- Carries a folding rotor arm on a drone's right side. One design serves front and rear, turned over.
- Datum: hinge axis = z, arm's mid-height = 0, y toward the frame.
- Frame: flat beam face at y = 38. M6 threads behind its 3 mm web at (x, z) = ±(25.7, 17.3) and ±(11.6, -28.7); 8 mm holes at (-12.2, -19.3) and (0.7, 22.8); a 25 mm cable way at (6, 0).
- Arm root: 69.8 mm high over its bushes, bored for a 10 mm pin, with flat cheeks 28.5 mm either side of its centreline from 24 mm outward.
- Open, the arm points 35° from -y toward -x. It folds 120° toward +x. Both ends need a stop.
- A lock plunger and a position switch, both M12 x 1.5, face each other 36 mm out along the open arm.
- Load: 450 N along z, 745 mm from the axis.
- Outdoors; 120 a year.

The thrust bends the hinge with 450 × 0.745 = 335 N m. Two 9 mm lugs, 70 mm apart inside, take that as 4.2 kN each, about 50 MPa on the 10 mm bore. Both bores are reamed in line.

I mill the fork from one block, since stops, lugs and base must keep their places to each other. The post's slanted face meets the open arm's cheek. The floor, at y = 26.3, meets the folded one. An M8 set screw in the post takes the play out of the lock.

The screws' seats lie 6.3 mm below the floor, so the folding arm clears the 6 mm heads, and 5.4 mm of metal stays underneath. At 10 kN of preload a head presses on 44 mm² with about 230 MPa. That is too near the yield of 6061, so I choose 7075. Two 8 mm pin holes take the twist off the screws.

Both lugs are threaded M12 x 1.5, so plunger and switch can change places when the fork is turned over.

CAD program (build123d, mm):

```python
"""Right hinge fork."""

import math
from functools import cache
from build123d import *

CUT = Mode.SUBTRACT
SIDES = (-1, 1)
X, Y, Z = Vector(1, 0, 0), Vector(0, 1, 0), Vector(0, 0, 1)
CLEAR = {3: 3.4, 4: 4.5, 5: 5.5, 6: 6.6}  # ISO 273 clearance holes
LEAD_IN = 0.5
FRAME_PITCH = 10
FRAME_HALF = 205
HINGE_Y = 243
PORTS = [(x * 19.5, z * 24) for x in SIDES for z in SIDES]  # M6 screw ports of the extrusion
SHEAR_PINS, SHEAR_D, SHEAR_L = [(-6, -22), (-6, 22)], 8, 16  # ISO 8752; they take the thrust's twist from fork to web
WAY_D = 25
HINGE_LEAN = 7  # aft, so that the folding pods pass over and under the other arms
ARM_SWEEP = 35
ARM_FOLD = 120
CHEEK = 28.5
FORK_BASE, FORK_IN, FORK_OUT = HINGE_Y - FRAME_HALF, 35, 44
HEEL = 24
FOLD_SHORT = math.radians(90 + ARM_SWEEP - ARM_FOLD)
FORK_FLOOR = CHEEK * math.cos(FOLD_SHORT) - HEEL * math.sin(FOLD_SHORT)
PIN_D = 10
LOCK_R = 36
WAY_OFFSET = 6
STOP_SCREW_R = 33


def at(place, *point):
    """A point of a placed piece, in the coordinates that it is placed in."""
    return (place * Pos(*point)).position


def way(place, direction=Z):
    return at(place, direction) - place.position


def spot(point, axis=Z, across=None):
    """A place at a point, with its Z along an axis."""
    return Plane(Vector(point), x_dir=across, z_dir=axis).location


FORK_ARM = Rot(0, 0, -90 - ARM_SWEEP)


def rod(d, start, axis, length, mode=Mode.ADD):
    with Locations(spot(start, axis)):
        Cylinder(d / 2, length, align=(Align.CENTER, Align.CENTER, Align.MIN), mode=mode)


def hole(d, start, axis, depth, lead_in=0):
    rod(d, start, axis, depth, CUT)
    if lead_in:
        with Locations(spot(start, axis)):
            Cone(d / 2 + lead_in, d / 2, lead_in, align=(Align.CENTER, Align.CENTER, Align.MIN), mode=CUT)


def outline(plane, corners):
    """A polygon; a corner with a third number is rounded to that radius."""
    with BuildSketch(plane, mode=Mode.PRIVATE) as sketch:
        turn = sum(a[0] * b[1] - b[0] * a[1] for a, b in zip(corners, [*corners[1:], corners[0]]))
        Polygon(*[corner[:2] for corner in corners[::1 if turn > 0 else -1]], align=None)
        for u, v, radius in (corner for corner in corners if len(corner) == 3):
            fillet(sketch.vertices().sort_by_distance((u, v, 0))[0], radius)
    return sketch.sketch


def square_to(axis, station):
    """A sketch plane across an axis; its coordinates are y z, x z or x y."""
    return {"x": Plane.YZ.offset(station), "y": Plane.XZ.offset(-station), "z": Plane.XY.offset(station)}[axis]


def prism(axis, span, corners, mode=Mode.ADD):
    extrude(outline(square_to(axis, min(span)), corners), abs(span[1] - span[0]), dir={"x": X, "y": Y, "z": Z}[axis], mode=mode)


def oblong(u, v, radius):
    return [(u[0], v[0], radius), (u[1], v[0], radius), (u[1], v[1], radius), (u[0], v[1], radius)]


def both(half):
    return -half, half


FORK_BOLTS, FORK_PINS = ([at(Rot(0, FRAME_PITCH + HINGE_LEAN, 0), x, 0, z) for x, z in holes] for holes in (PORTS, SHEAR_PINS))
FORK_SEAT = FORK_FLOOR + 6.3


@cache
def make_right_hinge_fork():
    """The post's slanted face stops the open arm, the floor the folded one."""
    stop = [at(FORK_ARM, along, -CHEEK, 0) for along in (0, 60)]
    lock = at(FORK_ARM, LOCK_R, 0, -FORK_OUT)
    with BuildPart() as fork:
        prism("z", both(FORK_OUT), [(35, FORK_BASE), (35, 20, 8), (-13, -46, 13), (-34, -43, 12), (-53, -16, 6), (-43, FORK_BASE)])
        prism("y", (-60, FORK_FLOOR), oblong((-33, 50), both(FORK_IN), 8.5), CUT)
        prism("z", both(FORK_IN), [*[(p.X, p.Y) for p in stop], (stop[1].X, -60), (stop[0].X, -60)], CUT)
        for up in SIDES:
            hole(PIN_D, (0, 0, up * FORK_OUT), Z * -up, FORK_OUT, LEAD_IN)
        hole(12, lock, Z, 2 * FORK_OUT)  # M12 x 1.5 in both lugs, as the fork is turned over between front and rear
        hole(8, at(FORK_ARM, STOP_SCREW_R, -CHEEK, 0), way(FORK_ARM, -Y), 20)  # a set screw takes the play out of the lock
        hole(WAY_D, (WAY_OFFSET, FORK_FLOOR, 0), Y, 20)
        for bolt in FORK_BOLTS:
            hole(CLEAR[6], bolt + Y * FORK_FLOOR, Y, 20)
            hole(11, bolt + Y * FORK_FLOOR, Y, FORK_SEAT - FORK_FLOOR)
        for pin in FORK_PINS:
            hole(SHEAR_D, pin + Y * FORK_BASE, -Y, SHEAR_L)
    return fork.part


result = make_right_hinge_fork()
```
